The bottom of a lifting mast needs a cross-piece. It joins the two side plates, seats the guide rods and takes the thrust of the lift cylinder.

Datum is the mast's tilt pin: X forward, Y from the middle, Z up. The side plates' inner faces are at Y ±82, and the plates, 10 mm thick, run from X 70 to 130. The cross-piece starts at Z -175. Two 30 mm rods stand on it at X 106, Y ±52.5, each with an M10 thread in its end. The cylinder's two anchor lugs, 8 mm thick, are welded on top with their middles at Y ±14.5, from X 96 to 130.

With the head tipped right down, a boom tube 70 mm wide comes in from behind as far as X 95. The cylinder presses down with up to 19.3 kN. 40 a year.

The cylinder's thrust lands near mid-span and has to reach both sides, so this is a short beam welded in at its ends. A 15 mm plate of S690QL is laser-cut to shape, and then only the rod seats are milled.

It runs from X 80 to 130 over the full 164 mm. A notch 72 mm wide, to X 96, lets the boom tube in with 1 mm at each side. That leaves 34 x 15 mm under the lugs. Fully clamped ends would hold the plate to about 210 MPa at 19.3 kN, but they would put 380 Nm into each side plate, whose 60 x 10 mm yields at 355 Nm. The sides bend along and take only about 180 Nm. Not counting the rods' help, the plate then bears about 370 MPa, past the 355 MPa at which S355 yields. So the steel is S690QL: even with free ends it would bear 510 MPa, under its yield point of 690 MPa. It is welded with low-hydrogen wire and little heat, so that it neither cracks nor softens beside the seams. The end welds still carry the sides' share, so those welds are part of the beam.

Each rod stands in a 30 mm counterbore, 5 mm deep, which fixes its place. An 11 mm hole below passes the M10 bolt that draws it down.

The part in build123d (millimetres):

```python
"""Mast foot. X and Y are from the tilt pin; z = 0 is the underside, at Z -175 from that pin."""

import math
from build123d import *

CLEAR = {3: 3.4, 4: 4.5, 5: 5.5, 6: 6.6, 8: 9, 10: 11, 12: 13.5}
MAST_X = (70, 130)
MAST_HALF = 82
FOOT_T = 15  # of S690QL; S355 would yield at this size
FOOT_BACK = 80
FOOT_NOTCH = (96, 36)
ROD_X, ROD_Y, ROD_D, ROD_SEAT = 106, 52.5, 30, 5
CUT = Mode.SUBTRACT


def sin(angle):
    return math.sin(math.radians(angle))


def cos(angle):
    return math.cos(math.radians(angle))


def belt(*wheels):
    """The face inside a belt laid anticlockwise round wheels (x, y, r)."""
    runs = []
    for (x, y, r), (u, v, s) in zip(wheels, wheels[1:] + wheels[:1]):
        out = math.degrees(math.atan2(v - y, u - x) - math.acos((r - s) / math.hypot(u - x, v - y)))
        runs.append((Vector(x + r * cos(out), y + r * sin(out)), Vector(u + s * cos(out), v + s * sin(out))))
    edges = []
    for (a, b), (c, _) in zip(runs, runs[1:] + runs[:1]):
        edges.append(Edge.make_line(a, b))
        if (c - b).length > 0.001:
            edges.append(Edge.make_tangent_arc(b, b - a, c))
    return Face(Wire(edges))


def rounded(*corners):
    """The face inside corners (x, y, radius), given anticlockwise."""
    wheels = []
    for before, (x, y, r), after in zip(corners[-1:] + corners[:-1], corners, corners[1:] + corners[:1]):
        a, b = ((Vector(*p[:2]) - Vector(x, y)).normalized() for p in (before, after))
        centre = Vector(x, y) + (a + b) * (r / abs(a.cross(b).Z))
        wheels.append((centre.X, centre.Y, math.copysign(r, b.cross(a).Z)))
    return belt(*wheels)


def plate(outline, thickness, holes=()):
    """A flat piece on z = 0, with holes (x, y, d)."""
    with BuildPart() as flat:
        with BuildSketch():
            add(outline)
            for x, y, d in holes:
                with Locations((x, y)):
                    Circle(d / 2, mode=CUT)
        extrude(amount=thickness)
    return flat.part


(notch, half), front = FOOT_NOTCH, MAST_X[1]  # the notch passes the boom
outline = rounded((FOOT_BACK, -MAST_HALF, 0), (front, -MAST_HALF, 0), (front, MAST_HALF, 0), (FOOT_BACK, MAST_HALF, 0), (FOOT_BACK, half, 2), (notch, half, 8), (notch, -half, 8), (FOOT_BACK, -half, 2))
with BuildPart() as foot:
    add(plate(outline, FOOT_T))
    with Locations((ROD_X, ROD_Y, FOOT_T), (ROD_X, -ROD_Y, FOOT_T)):
        CounterBoreHole(CLEAR[10] / 2, ROD_D / 2, ROD_SEAT)

result = foot.part
```
